This housing keeps fingers out of a small robot's outer arm (IP20) and comes off for belt adjustment. In mm from the elbow axis and the frame's underside, x rearward, it sits on the frame's rim at z 34.5, about 124 wide and 258 long, and clears two 40 mm square motors at (−67, −30) and (−61, 25) that end at z 144. A 16 mm tool shaft with a 30 mm collar, 10 high, at its top end runs 150 mm up and down at x −175, the collar's underside going from z 244.5 to 94.5. The head of the collar's clamp screw reaches 17 mm from the shaft's axis. Driven or pushed up past its stroke, the shaft meets its stop 6.5 mm higher. A connector panel must stay reachable, its face at z 187.9 and sloping down by 10° forward of x −68. Eight M4 threads hold the housing: at (−28, ±24), 55 down the slope at y ±21, and in a rear bracket, 38 wide up to z 180 and leaning 3° forward, at y ±6, z 43 and y ±13, z 142. 4,000 a year.

A large closed shape at 4,000 a year is worth a mould. I use flame-retardant ABS with 2.5 mm walls, moulded in one piece in a two-part mould. The back leans in by 3° and the drum's sides by 4.3°, so it leaves the mould upward.

A ledge inside rests on the frame's rim, and a skirt hangs outside it down to z 4, which covers the joint.

The collar has to travel down inside the cover, so the shaft gets its own turret, 38.4 mm wide inside at its narrowest. That passes the 30 mm collar with 4 mm all round, and the head of its clamp screw with 2 mm. A low turret, open at the top, would leave an 11 mm gap beside the bare shaft, under the 12.5 mm of the IP2X probe. With the shaft run down, though, the opening would stand empty and let the probe in, and on its way down the collar could crush a finger laid on the rim. So the turret is closed, and rises over the whole stroke. The underside of its roof lies at z 265.5, as the shaft's end rises to z 254.5, and to z 261 at its stop.

The turret is moulded with the cover, which saves a second mould and a cemented joint. It leans in by only 0.5°, to keep its width up to the roof. Its core must therefore be polished lengthwise, and let air in at its end as the cover is drawn off. The collar goes on the shaft before the cover, which lifts off over it. The roof also shuts off the shaft's 11 mm bore, so the tool's air and wires run down outside the cover.

Behind the turret, a lower housing covers the motors and frames the panel. Its window is 52 mm wide and narrows to 38 mm at the two flat-top screws, which need wall to press on. A notch, up to 35 mm wide, runs on down the back; the bracket and the panel close it from behind.

The rear screw holes lie across the mould's opening direction. They are drilled in a jig, which saves a slide.

CAD program (build123d, mm):

```python
"""Cover."""

import math
from functools import cache
from typing import NamedTuple
from build123d import *

DOWN = (0, 0, -1)
ON_END = (Align.CENTER, Align.CENTER, Align.MIN)
CUT = Mode.SUBTRACT
PITCH = {3: 0.5, 4: 0.7, 8: 1.25}  # ISO coarse threads
REAM_STOCK = 0.2


class Holes(NamedTuple):
    """A set of like holes. kind: drill (through), blind, ream, dowel (reamed, blind), tap (blind, depth is the thread's) or tap through. sink: a counterbore's diameter and depth. edge: the chamfer at the mouth."""
    name: str
    at: list
    d: float
    depth: float
    way: tuple = DOWN
    kind: str = "drill"
    sink: tuple = (0, 0)
    edge: float = 0


def tan(degrees):
    return math.tan(math.radians(degrees))


def polar(r, degrees):
    return r * math.cos(math.radians(degrees)), r * math.sin(math.radians(degrees))


def both(*points):
    """The points and their mirror images in the robot's middle plane."""
    return [(x, side * y) for x, y in points for side in (1, -1)]


def closed(half):
    """A whole outline from its half on +y."""
    return [*half, *[(x, -y) for x, y in half[::-1] if y]]


def level(points, z, shift=(0, 0)):
    return [(x + shift[0], y + shift[1], z) for x, y in points]


def on(plane, points, z=0):
    return [tuple(plane.from_local_coords((x, y, z))) for x, y in points]


LINK_2 = 175
PLAN = [(-218.6, 0), (-213.5, 21.6), (-204, 34.7), (-190, 44.2), (-160, 51), (-114, 58.7), (-69, 62), (-39, 61), (-16, 57.3), (6, 50.5), (26, 42), (36.5, 34.5), (40, 24)]
RIM_H = 34.5
WALL = 2.5
CORNER_R, DOME_EDGE, CREST_R = 1.3, 2.4, 20  # in the corners between walls; round the dome's top, and across it
LEDGE_R = 0.6  # beside the frame's rim
SKIRT = [(4, 3.7), (35, 2.6), (39, -1.5)]  # height, and how far it stands outside the plan
STEP_Z, TOP_Z, CREST_X, TOP_SLOPE, REAR_LEAN, SIDE_LEAN = 37, 190.4, -68, 10, 3, 4.3
DRUM = [(-238, 0), (-229, 27), (-200, 47), (-160, 53.5), *PLAN[5:]]
FLANK_X = -75
FLANKS = [(33, -218.6, 65, 9.2), (54, -217.2, 64.9, 10.8), (75, -214, 64.7, 12.5), (102, -205, 62.1, 14.4), (132, -188, 56.6, 15.2), (160, -160, 46.6, 14.6), (188, -120, 22, 13.5)]  # height, nose, half width at FLANK_X, spread
SHOULDER = [(-228, 84), (-190.7, 108.8), (-135, 142), (-97, 158.2), (-50, 172), (-4, 180), (48, 183)]
TURRET_FOOT_Z, TURRET_FOOT = 92, [(-205, 0), (-201.5, 14), (-191, 25.5), (-175, 34), (-152, 35), (-135, 21), (-130, 0)]
TURRET = [(141.5, 22.8), (266, 21.7), (268, 19.7)]  # height, radius; its roof clears the shaft's end, which stands at z 261 on its stop
DOME = [(125, [(-148.5, 35.5), (-80, 50), (-15, 58), (46, 52)]), (195, [(-123, 27.8), (-67, 32), (-15, 33), (46, 31.5)])]
DOME_CORNER, DOME_INNER_CORNER = 6.5, 4.5
WINDOW = [(-123, 12), (-112, 23.5), (-68, 26), (-37.5, 26), (-32, 19), (-24, 19), (-18.5, 26), (9, 26), (22, 17), (46, 17)]
NOTCH = [(50, 5), (148, 7.5), (172, 17), (200, 17.5)]  # height, half width
CREST = Plane((CREST_X, 0, TOP_Z), x_dir=(1, 0, 0), z_dir=(-tan(TOP_SLOPE), 0, 1))
TOP = Plane((0, 0, TOP_Z))
REAR_WALL = Plane((PLAN[-1][0], 0, STEP_Z), x_dir=(0, 1, 0), z_dir=(1, 0, tan(REAR_LEAN)))
CREST_SCREWS, TOP_SCREWS, REAR_SCREWS = both((-55, 21)), both((-28, 24)), [(side * y, up) for y, up in ((6, 6.2), (13, 105)) for side in (1, -1)]
COVER_REAR_HOLES = Holes("REAR SCREWS", on(REAR_WALL, REAR_SCREWS), 4.5, WALL + 0.5, tuple(-REAR_WALL.z_dir))
SHEET_T, BEND_R = 2, 2


def rods(d, z0, z1, points=((0, 0),), mode=Mode.ADD):
    with Locations(*level(points, z0)):
        Cylinder(d / 2, z1 - z0, align=ON_END, mode=mode)


def prism(points, z0, z1, plane=Plane.XY, mode=Mode.ADD):
    extrude(Face(Wire.make_polygon(on(plane, points, z0))), z1 - z0, dir=plane.z_dir, mode=mode)


def tap_drill(holes):
    """Diameter and depth of the hole under a blind thread."""
    return holes.d - PITCH[holes.d], holes.depth + 3 * PITCH[holes.d]


def mouth_d(holes):
    """Across the chamfer at a hole's mouth."""
    return max(holes.d, holes.sink[0]) + 2 * holes.edge


def drill(*sets):
    sinks = [(holes, *holes.sink) for holes in sets if holes.sink[0]] + [(holes, *tap_drill(holes)) for holes in sets if holes.kind == "tap"]
    sinks += [(holes, round(holes.d - REAM_STOCK, 1), holes.depth + 1) for holes in sets if holes.kind == "dowel"]
    for steps in ([(holes, holes.d, holes.depth) for holes in sets], sinks):
        if steps:
            add([Solid.make_cylinder(d / 2, depth, Plane(p, z_dir=holes.way)) for holes, d, depth in steps for p in holes.at], mode=CUT)
    chamfers = [Solid.make_cone(mouth_d(holes) / 2, 0, mouth_d(holes) / 2, Plane(p, z_dir=holes.way)) for holes in sets if holes.edge for p in holes.at]
    if chamfers:
        add(chamfers, mode=CUT)


def inset(half, by):
    """A half outline, moved inward along its normals; both its ends run square to x."""
    moved = [(half[0][0] + by, half[0][1])]
    for before, point, after in zip(half, half[1:], half[2:]):
        a, b = Vector(point) - Vector(before), Vector(after) - Vector(point)
        along = (a.normalized() * b.length + b.normalized() * a.length).normalized()
        moved.append((point[0] + by * along.Y, point[1] - by * along.X))
    return [*moved, (half[-1][0] - by, half[-1][1])]


def plan_face(half, z, like=PLAN):
    """The outer arm's outline: one curve round the nose, and a flat back."""
    points, guide = closed(half[::-1]), closed(like[::-1])
    runs = [0]
    for a, b in zip(guide, guide[1:]):
        runs.append(runs[-1] + math.dist(a, b))
    curve = Edge.make_spline([Vector(*p, z) for p in points], [Vector(0, 1, 0)] * 2, parameters=runs, scale=False)
    return Face(Wire([curve, Edge.make_line(curve @ 1, curve @ 0)]))


def lofted(faces, ruled=True):
    return Solid.make_loft([face.outer_wire() for face in faces], ruled)


def drum(wall):
    """The rear of the cover: the plan, leaning in."""
    def section(z):
        rise = z - STEP_Z
        narrower, shorter = 1 - rise * tan(SIDE_LEAN) / max(y for _, y in PLAN), 1 - rise * tan(REAR_LEAN) / PLAN[-1][0]
        return plan_face(inset([(x * shorter if x > 0 else x, y * narrower) for x, y in DRUM], wall / math.cos(math.radians(REAR_LEAN))), z, DRUM)
    return lofted([section(RIM_H + 1 if not wall else RIM_H - 0.5), section(TOP_Z + 10), section(TURRET[-1][0] + 10)])  # the last one lies over the turret


def flanks(wall):
    """The front: a round nose and two flanks that spread toward the drum and roll in with height."""
    sections = []
    for k, (z, nose, half, spread) in enumerate(FLANKS):
        below, above = FLANKS[max(k - 1, 0)], FLANKS[min(k + 1, len(FLANKS) - 1)]
        lean = lambda i: math.hypot(1, (above[i] - below[i]) / (above[0] - below[0]))
        cos, sin = polar(1, spread)
        nose, half = nose + wall * lean(1), half - wall * lean(2) / cos
        r = (half + (nose - FLANK_X) * tan(spread)) * cos / (1 - sin)
        touch, back = (nose + r - r * sin, r * cos), (60, half + (60 - FLANK_X) * tan(spread))
        a, b, c, d = level(closed([touch, back]), z)
        sections.append(Face(Wire([Edge.make_three_point_arc(d, (nose, 0, z), a), Edge.make_line(a, b), Edge.make_line(b, c), Edge.make_line(c, d)])))
    return lofted(sections, ruled=False)


def under_shoulder(drop):
    with BuildPart() as under:
        with BuildSketch(Plane.XZ.offset(-120)):
            with BuildLine():
                line = Spline(*[(x, z - drop) for x, z in SHOULDER])
                Polyline(line @ 1, (SHOULDER[-1][0], 0), (SHOULDER[0][0], 0), line @ 0)
            make_face()
        extrude(amount=240)
    return under.part


def turret(wall):
    loop = lambda half, z: Face(Wire([Edge.make_spline([Vector(*p, z) for p in closed(half)], periodic=True, parameters=list(range(13)))]))
    ring = lambda r: [(polar(r, a)[0] - LINK_2, polar(r, a)[1] if a % 180 else 0) for a in range(180, -1, -30)]
    rings = [TURRET[0], (TURRET[-1][0] - 0.75 * wall, TURRET[1][1])] if wall else TURRET  # the room ends one wall under the roof
    return lofted([loop(inset(TURRET_FOOT, 1.1 * wall), TURRET_FOOT_Z), *[loop(ring(r - wall), z - wall / 4) for z, r in rings]])


def dome(wall):
    """The housing over the user panel."""
    def section(z, half):
        (x, y), r = (half[0][0] + 1.07 * wall, half[0][1] - 1.05 * wall), DOME_INNER_CORNER if wall else DOME_CORNER
        points = [(x, 0), (x, y - r), (x + r, y + 0.8), *[(x, y - 1.05 * wall) for x, y in half[1:]]]
        ways = [(0, 1), (0, 1), *[(c[0] - a[0], c[1] - a[1]) for a, c in zip([points[2], *points[2:]], [*points[3:], points[-1]])]]
        runs = [0, 25, 35, 90, 150, 215]
        curve = Edge.make_spline(level(closed(points[::-1]), z), [-Vector(u, v).normalized() for u, v in ways[::-1]] + [Vector(u, -v).normalized() for u, v in ways[1:]],
                                 parameters=[-t for t in runs[::-1]] + runs[1:], scale=False)
        return Face(Wire([curve, Edge.make_line(curve @ 1, curve @ 0)]))

    crest = (CREST_X + wall * tan(TOP_SLOPE / 2), TOP_Z - wall)
    with BuildPart() as housing:
        add(lofted([section(*row) for row in DOME]))
        with BuildSketch(Plane.XZ) as side:
            Polygon((80, crest[1]), crest, (crest[0] - 100, crest[1] - 100 * tan(TOP_SLOPE)), (crest[0] - 100, 100), (80, 100), align=None)
            fillet(side.vertices().sort_by_distance((*crest, 0))[0], BEND_R + SHEET_T if wall else CREST_R)  # the user panel's bend lies in it
        extrude(amount=80, both=True, mode=Mode.INTERSECT)
        fillet(housing.edges().filter_by(lambda e: min(v.Z for v in e.vertices()) > 172 and e.geom_type != GeomType.LINE), CORNER_R if wall else DOME_EDGE)
        add(under_shoulder(6 + 2 * wall), mode=CUT)
    return housing.part


def shoulder_edges(body):
    """The shoulder's rim, from which a wall falls to the skirt, and the roots of the turret and the dome."""
    borders = body.faces().filter_by(GeomType.EXTRUSION).edges()
    walls = body.faces().filter_by(GeomType.BSPLINE)
    falling = walls.filter_by(lambda f: f.bounding_box().min.Z < TURRET_FOOT_Z).edges()
    edges = walls.edges().filter_by(lambda e: e in borders).sort_by(Axis.Y, reverse=True)
    return edges.filter_by(lambda e: e in falling), edges.filter_by(lambda e: e not in falling and e.center().X < 0)


@cache
def cover_body(wall):
    top = TOP_Z - wall
    with BuildPart() as body:
        add(flanks(wall))
        add(under_shoulder(1.1 * wall), mode=Mode.INTERSECT)
        add(turret(wall))
        add(dome(wall))
        if not wall:
            fillet(shoulder_edges(body)[1], CORNER_R)
        with BuildSketch(Plane.XZ):  # the rounded top of the back
            with BuildLine():
                arc = ThreePointArc((24 - wall / 3, top + 0.2), (30.3 - wall / 1.4, top - 2.4 + wall / 3), (33.5 - wall, top - 9 + wall / 1.2))
                Polyline(arc @ 1, (60, 160), (60, 200), (arc @ 0) + (0, 8), arc @ 0)
            make_face()
        extrude(amount=80, both=True, mode=CUT)
        add(drum(wall), mode=Mode.INTERSECT)
        if wall:
            fillet(shoulder_edges(body)[0], CORNER_R)
        rows = [(SKIRT[0][0] - 1, SKIRT[0][1] - wall), (RIM_H, SKIRT[1][1] - wall)] if wall else SKIRT
        skirt = lofted([plan_face(inset(PLAN, -out), z) for z, out in rows])
        add(skirt.fillet(LEDGE_R, skirt.edges().group_by(Axis.Z)[-1]) if wall else skirt)
    return body.part


@cache
def cover_openings():
    with BuildPart() as openings:
        prism(closed(WINDOW[:-1] + [(WINDOW[-2][0] + 2, WINDOW[-2][1] - 1)]), 170, TOP_Z + 12)
        prism([(y, z) for z, y in closed(NOTCH)], WINDOW[-2][0] - 1, WINDOW[-1][0], Plane.YZ)
        rods(4.8, 172, TOP_Z + 12, [p[:2] for p in on(CREST, CREST_SCREWS, -WALL / 2) + on(TOP, TOP_SCREWS)])
    return openings.part


with BuildPart() as cover:
    add(cover_body(0))
    add(cover_body(WALL), mode=CUT)
    add(cover_openings(), mode=CUT)
    drill(COVER_REAR_HOLES)

result = cover.part
```
